The shoulder motor of our robot sticks out of its cast housing, and this part closes it in against coolant and knocks. A fitter takes it off to change the motor.

Measure from the middle of the housing's flat rim. The rim is a rounded square about 124 mm across, with M4 threads at ±44.5 mm both ways and a gasket that squeezes to 0.8 mm. The motor comes 28 mm past the rim and is up to 78 mm square, with its corners cut off to 80.5 mm across the diagonal; its axis lies 3.4 mm to one side and 5.7 mm up. One socket reaches 47 mm sideways from that axis. The arm's hub, 76.5 mm in radius, turns about an axis 172 mm from the cover's middle. There is no load beyond handling and the odd bump. Make 200 a year.

A bump must not reach the encoder at the motor's end, so I want a stiff shell rather than thin sheet: A356, sand cast over a core, with 3.5 mm walls. It follows the rim's rounded square and rises to 44 mm above it, which leaves about 12 mm over the motor.

Screws through the full height would have to be some 50 mm long. Instead a groove 11 mm wide runs down each corner, and the M4 × 12 screws sit near the joint with 4.2 mm of metal under their heads. The grooves' inner walls still clear the motor's corners, also on the side toward which it is offset. The outline's corners reach about 71 mm from the middle, well short of the hub.

The grooves open outward and upward. After casting, only the joint is faced and the four seats and holes are cut; then it is painted.

The model, in build123d:

```python
"""Motor cover. The square cover of the J2 motor, with a groove down each corner for its screw."""

import math
from bisect import bisect
from collections import namedtuple
from itertools import accumulate
from build123d import *

J2_X, J2_Z = 80, 460  # shoulder, from J1 on the floor
GASKET = 0.8
COVER_WALL = 3.5
POD_ANGLE, POD_HALF, POD_FULL, POD_Y, POD_L, POD_SCREW, POD_GROOVE = 214.2, 62, 3.2, -113, 44, 44.5, 11  # the J2 motor's pod, and its cover
POD_R = 172.2
X, Y, Z = Vector(1, 0, 0), Vector(0, 1, 0), Vector(0, 0, 1)


def polar(r, degrees):
    return r * math.cos(math.radians(degrees)), r * math.sin(math.radians(degrees))


def corners(length, width, at=(0, 0)):
    return [(at[0] + u * length / 2, at[1] + v * width / 2) for u, v in ((1, 1), (-1, 1), (-1, -1), (1, -1))]


def flipped(plane):
    return Plane(plane.origin, plane.x_dir, -plane.z_dir)


def across_y(y, x=0, z=0):
    """A plane square to y, in which a sketch's x and y are the product's x and z; it looks toward -y."""
    return Plane((x, y, z), X, -Y)


def even(rows, count):
    """Rows at even steps, on curves that pass through the given ones and never overshoot them."""
    steps = [math.hypot(b[0] - a[0], max(abs(v - u) for u, v in zip(a[1:], b[1:]))) for a, b in zip(rows, rows[1:])]
    rates = [[(v - u) / h for u, v in zip(a, b)] for a, b, h in zip(rows, rows[1:], steps)]
    slopes = [rates[0], *([2 * p * q / (p + q) if p * q > 0 else 0 for p, q in zip(a, b)] for a, b in zip(rates, rates[1:])), rates[-1]]
    out = []
    for i in range(count):
        s, k = i * sum(steps) / (count - 1), 0
        while k < len(steps) - 1 and s > steps[k]:
            s, k = s - steps[k], k + 1
        t, h = s / steps[k], steps[k]
        out.append([(1 + 2 * t) * (1 - t) ** 2 * a + t * (1 - t) ** 2 * h * p + t * t * (3 - 2 * t) * b + t * t * (t - 1) * h * q for a, b, p, q in zip(rows[k], rows[k + 1], slopes[k], slopes[k + 1])])
    return out


def spaced(points, count):
    """So many points at even distances along a fine line of points, ends included."""
    run = [0, *accumulate((b - a).length for a, b in zip(points, points[1:]))]
    spots = [(bisect(run, s := run[-1] * k / (count - 1)) - 1, s) for k in range(1, count - 1)]
    return [points[0], *(points[i] + (points[i + 1] - points[i]) * ((s - run[i]) / (run[i + 1] - run[i])) for i, s in spots), points[-1]], run[-1]


def oval(plane, u0, u1, v0, v1, fullness=2, lean=0):
    """An outline from u0 to u1 and v0 to v1, widest at v = 0: 2 is an ellipse, 3 full, 6 nearly square; (above, below) if they differ. Its halves lean in, for draft."""
    u, a, edges = (u0 + u1) / 2, (u1 - u0) / 2, []
    for b, full in zip((v1, v0), fullness if isinstance(fullness, tuple) else (fullness, fullness)):
        turns = [k * math.pi / 200 for k in range(201)]
        rise = [math.sin(t) ** (2 / full) if 0 < k < 200 else 0 for k, t in enumerate(turns)]
        fine = [Vector(u + (a - lean * abs(b) * r) * math.copysign(abs(math.cos(t)) ** (2 / full), math.cos(t)), b * r) for t, r in zip(turns, rise)]
        points, length = spaced(fine, 15)
        ways = [Vector(-lean * abs(b), way * b).normalized() * (length / 14) for way in (1, -1)]
        edges.append(Edge.make_spline(points, ways, parameters=list(range(15)), scale=False))
    return plane * Wire(edges)


def lofted(outline, rows, count=16):
    """A smooth solid through the outlines that the rows give."""
    return Solid.make_loft([outline(*row) for row in even(rows, count)])


def turned(profile, axis=Axis.Z, smooth=()):
    """A solid of revolution from (radius, place along the axis) points; the points from smooth[0] to smooth[1] lie on one curve."""
    out = {(1, 0, 0): Z, (0, 1, 0): -Z, (0, 0, 1): X}[tuple(axis.direction)]
    points = [axis.position + out * r + axis.direction * h for r, h in profile]
    first, last = smooth or (0, 0)
    edges = [Edge.make_line(a, b) for k, (a, b) in enumerate(zip(points, points[1:] + points[:1])) if not first <= k < last]
    return Solid.revolve(Face(Wire(edges + ([Edge.make_spline(points[first:last + 1])] if smooth else []))), 360, axis)


def solid_of(profile, axis=Axis.Z, smooth=False):
    """The same for a profile that is closed to the axis at both ends."""
    return turned([(0, profile[0][1]), *profile, (0, profile[-1][1])], axis, (1, len(profile)) if smooth else ())


def belted(circles):
    """The outline of a band drawn round circles (x, y, radius), which are listed anticlockwise."""
    runs = []
    for (x, y, r), (u, v, s) in zip(circles, circles[1:] + circles[:1]):
        n = Vector(*polar(1, math.degrees(math.atan2(v - y, u - x) - math.acos((r - s) / math.hypot(u - x, v - y)))))
        runs.append((Vector(x, y) + n * r, Vector(u, v) + n * s))
    arcs = [Edge.make_tangent_arc(b, b - a, c) for (a, b), (c, _) in zip(runs, runs[1:] + runs[:1])]
    return Face(Wire([edge for run, arc in zip(runs, arcs) for edge in (Edge.make_line(*run), arc)]))


def beyond(plane, size=700):
    """All that lies on the side toward which the plane looks."""
    return Solid.make_box(size, size, size, Plane(plane.from_local_coords((-size / 2, -size / 2, 0)), plane.x_dir, plane.z_dir))


POD = polar(POD_R, POD_ANGLE)
AT_TURRET = Pos(J2_X, 0, J2_Z)
UNDER = flipped(Plane.XY)
AT_POD = AT_TURRET * across_y(POD_Y, *POD).location
Screws = namedtuple("Screws", "at points m length grip through fine", defaults=[0, 0])
CLEARANCE = {3: 3.4, 4: 4.5, 5: 5.5, 6: 6.6, 8: 9}
COVER_SPOT = 8
POD_SCREWS = Screws(AT_POD, corners(2 * POD_SCREW, 2 * POD_SCREW), 4, 12, 5)


def face_of(screws, piece):
    """A set's tapped face, in a piece's own coordinates."""
    return Plane(piece.inverse() * screws.at)


def spread(shape, plane, points):
    return [plane.location * Pos(*point) * shape for point in points]


def cleared(piece, screws, sunk=0, rise=80):
    """The clearance holes of a set, with a counterbore of this diameter for the heads."""
    r = CLEARANCE[screws.m] / 2
    return spread(solid_of([(r, -0.5), (r, screws.grip), (sunk / 2, screws.grip), (sunk / 2, screws.grip + rise)] if sunk else [(r, -0.5), (r, screws.grip + 0.5)]), face_of(screws, piece), screws.points)


def pod_body(wall=0):
    rows = [(-3 - wall, POD_HALF + 0.2, 0), (POD_L - 22, POD_HALF - 1, 0), (POD_L - 7, POD_HALF - 2.5, 15), (POD_L - 2, POD_HALF - 5, 45), (POD_L, POD_HALF - 10, 90)]  # height, half size, slope
    rows = [(z - polar(wall, slope)[1], h - polar(wall, slope)[0]) for z, h, slope in rows]
    return lofted(lambda z, h: oval(Plane.XY.offset(z), -h, h, -h, h, POD_FULL), rows, 20)


def pod_grooves(d, floor):
    return [Solid.make_loft([Plane.XY.offset(z) * belted([(x, y, r), (1.3 * x, 1.3 * y, r + 3)]).outer_wire() for z, r in ((floor, d / 2), (POD_L + 1, d / 2 + 1.2))]) for x, y in POD_SCREWS.points]


def motor_cover_skin():
    return pod_body() - pod_grooves(POD_GROOVE, POD_SCREWS.grip + 1.5)


def motor_cover_room():
    return pod_body(COVER_WALL) - pod_grooves(POD_GROOVE + 2 * COVER_WALL, -8)


with BuildPart() as cover:
    add(motor_cover_skin())
    add(motor_cover_room(), mode=Mode.SUBTRACT)
    add([*cleared(AT_POD, POD_SCREWS, COVER_SPOT), beyond(UNDER.offset(-GASKET))], mode=Mode.SUBTRACT)

result = cover.part
```
